People put their shopping into a delivery robot's cargo bay, and the bay has to be lifted out and washed. This part is its upright wall, all the way round.

- The bay sits in an opening of 364 x 434 mm with 37 mm corners. 10 mm of foam insulation goes round the wall, inside that opening.
- The wall stands on a separate floor sheet. A flat rim is bonded on top, with its underside 340.3 mm above the floor.
- A bag of 280 x 360 x 300 mm must drop in freely. Two hand grips, 80 mm long and bonded inside the long sides, each take 12 mm of the width.
- Lifted by the grips, it may still hold 10 kg.
- Spilt drinks, wet cloths, mild cleaner; up to 45 °C outside.
- No gap or sharp corner that holds dirt.
- 12 a year.

The wall is loaded most at the grips. 10 kg and the bay's own 1 kg or so put 54 N on each, and the fingers pull about 6 mm in from the middle of the sheet, which makes 324 N mm. Over 80 mm, 1 mm sheet has a section modulus of 13.3 mm³, so it sees about 24 MPa in bending and under 1 MPa in pull. ABS yields at about 40 MPa, so it holds. Away from the grips the load hangs on a wall section of 1,460 mm², under 0.1 MPa. What else counts is room, low weight and a surface that wipes clean. ABS sheet of 1 mm does it, since the foam backs it against bulging.

A deep formed tub would thin at its corners and need a tall mould. Instead I cut one strip on the laser, about 1,460 x 340 mm, bend it hot at four corners and weld the ends. That leaves a single seam.

Inside it measures 340 x 410 mm. Between the grips 316 mm remain, 36 more than the bag. Outside it is 342 x 412 mm, so with the foam there is 1 mm of play on each side of the opening, and the bay lifts out without rubbing.

The corners have a 25 mm inside radius. A cloth reaches into them, and the thin sheet bends without whitening. The edges of the sheet are plain, ready for bonding to floor and rim. But where the wall stands on the floor sheet, a plain edge alone leaves a square inside corner, some 1,460 mm long, which holds dirt. So a bead of neutral-cure sanitary silicone runs all round there, smoothed to a 6 mm radius. It goes in once the floor is bonded on, and the program draws it with the wall. It weighs about 10 g and takes 5 mm of the floor on each side, where the bag leaves at least 25.

CAD program (build123d, mm):

```python
"""Liner wall, with the silicone bead along its foot."""

from build123d import *

THIN = 1.52
PIVOT_Z = 233
LEVER_L = 68
BALL_W = 12
WASHER_T = 1.6
LINK_Z = PIVOT_Z + LEVER_L
BAR_T = 6.35
BAR_Z = LINK_Z + BALL_W / 2 + WASHER_T
BUSH_NOSE = 1.5
BAR_PLAY = 0.1
BUSH_TOP = BAR_Z + BAR_T + BUSH_NOSE
BEAM_H = 15.875
BEAM_Z = BUSH_TOP + BAR_PLAY + BEAM_H / 2
DECK_Z = BEAM_Z + BEAM_H / 2
RING_TOP = 683
BAY = (340, 410)
BAY_Y = -41
BAY_R = 25
LINER_T = 1
LINER_FLOOR_T = 1.5
FOAM_T = 10
BEAD_R, BEAD_SINK = 6, 0.1  # bead between wall and floor; its round is sunk a little, so that it ends in a clean edge
RIM_Z = RING_TOP + 2.7
DECK_TOP = DECK_Z + THIN
CUT = Mode.SUBTRACT


def bay(grow):
    """The cargo bay's outline, grown all round."""
    with BuildSketch() as sketch, Locations((0, BAY_Y)):
        RectangleRounded(BAY[0] + 2 * grow, BAY[1] + 2 * grow, BAY_R + grow)
    return sketch.sketch


LINER_FOOT = DECK_TOP + FOAM_T + LINER_FLOOR_T
inner = 0
outer = LINER_T
height = RIM_Z - LINER_FOOT

with BuildPart() as hollow:  # its rounded foot leaves the bead standing
    extrude(Pos(0, 0, -BEAD_SINK) * bay(inner), height + 1, dir=(0, 0, 1))
    fillet(hollow.edges().group_by(Axis.Z)[0], BEAD_R)

with BuildPart() as part:
    extrude(bay(outer), height, dir=(0, 0, 1))
    add(hollow.part, mode=CUT)

result = part.part
```
